House the control board of a dishwasher in the leak tray under its tub. Origin under the board's centre, on the tray's mounting pads; x along the board, y to the rear.
- Board 170 x 100 x 1.6 mm, with 3.8 mm holes at (±80, ±45) and solder joints up to 4 mm long beneath.
- Mains plugs stand along the front edge, low-voltage plugs along the rear one, within x ±75. They reach 22 mm above the board and are pushed on from above. Cables up to 7 mm thick leave to front and rear.
- Two 50 mm pads at (±92, 0), 7 mm above the tray's floor, open to a screw from below. A separate lid closes the top.
- A casting stands at y 71.
- Leak water may reach the underside and must not get in there.
- The board carries 230 V: the case must not feed a fire.
- 200,000 a year.

Fire and leak water settle the material and the floor: a flame-retardant PP moulding, 208 x 112 x 50 mm with 2 mm walls, and no hole through its bottom.

Two 9 mm bosses at x ±92 take a tapping screw from each end, one from the tray and one from the lid. The two pilot holes stop 2 mm apart, so no water climbs through.

Four posts hold the board 10 mm up, clear of its solder joints and further from the water. Six thin posts stand under its long edges, where plugs are pushed on, so the board does not bend.

The plugs end 34 mm above the pads. The case is 50 mm high, which leaves room for the cables to turn over. They leave through notches in both long sides, 150 mm wide and 12 mm deep, that start at the rim, so the harness is laid in from above before the lid goes on. The case ends 15 mm short of the casting.

The part in CadQuery (millimetres):

```python
"""Board case."""

import cadquery as cq

PILOT = 3.3
PILOT_L = 15
BOSS = 9
SMALL_PILOT = 2.7
MAIN_H = 100
MAIN_LIFT = 10
MAIN_FIX = [(sx * 80, sy * 45) for sx in (-1, 1) for sy in (-1, 1)]
CASE_W, CASE_D, CASE_H, CASE_T, CASE_FIX = 208, 112, 50, 2, [(-92, 0), (92, 0)]
NOTCH_W = 150
NOTCH_H = 12
SIDES = (-1, 1)


def level(z):
    return cq.Workplane("XY", origin=(0, 0, z))


def slab(width, height, start, end, r):
    """A rounded block between two levels, narrowing by the draft."""
    outline = cq.Sketch().rect(width, height).vertices().fillet(r)
    return level(start).placeSketch(outline).extrude(end - start, taper=0.5)


def posts(d, start, end, at, draft=0):
    return level(start).pushPoints(at).circle(d / 2).extrude(end - start, taper=draft)


def pilots(mouth, floor, at):
    """Holes for tapping screws; beyond the screw's reach they step down and taper."""
    step = min(max(floor, mouth - PILOT_L), mouth + PILOT_L)
    holes = posts(PILOT, mouth, step, at)
    if step != floor:
        holes = holes.union(posts(PILOT - 0.1, step, floor, at, draft=0.5))
    return holes


case = slab(CASE_W, CASE_D, CASE_H, 0, r=6)
case = case.cut(slab(CASE_W - 2 * CASE_T, CASE_D - 2 * CASE_T, CASE_H, CASE_T, r=4))
case = case.union(posts(7, CASE_T, MAIN_LIFT, MAIN_FIX, draft=0.5))
plug_posts = [(x, s * (MAIN_H / 2 - 2)) for x in (-40, 0, 40) for s in SIDES]
case = case.union(posts(3, CASE_T, MAIN_LIFT, plug_posts, draft=1))  # carry the board under its plugs
case = case.cut(posts(SMALL_PILOT, MAIN_LIFT, 1.5, MAIN_FIX))
case = case.union(posts(BOSS, CASE_T, CASE_H, CASE_FIX, draft=0.5))
case = case.cut(pilots(0, CASE_H / 2 - 1, CASE_FIX))
case = case.cut(pilots(CASE_H, CASE_H / 2 + 1, CASE_FIX))

# for the harness
notches = (
    level(CASE_H)
    .pushPoints([(0, s * CASE_D / 2) for s in SIDES])
    .rect(NOTCH_W, 10)
    .extrude(-NOTCH_H, taper=2)
)
case = case.cut(notches)

result = case
```
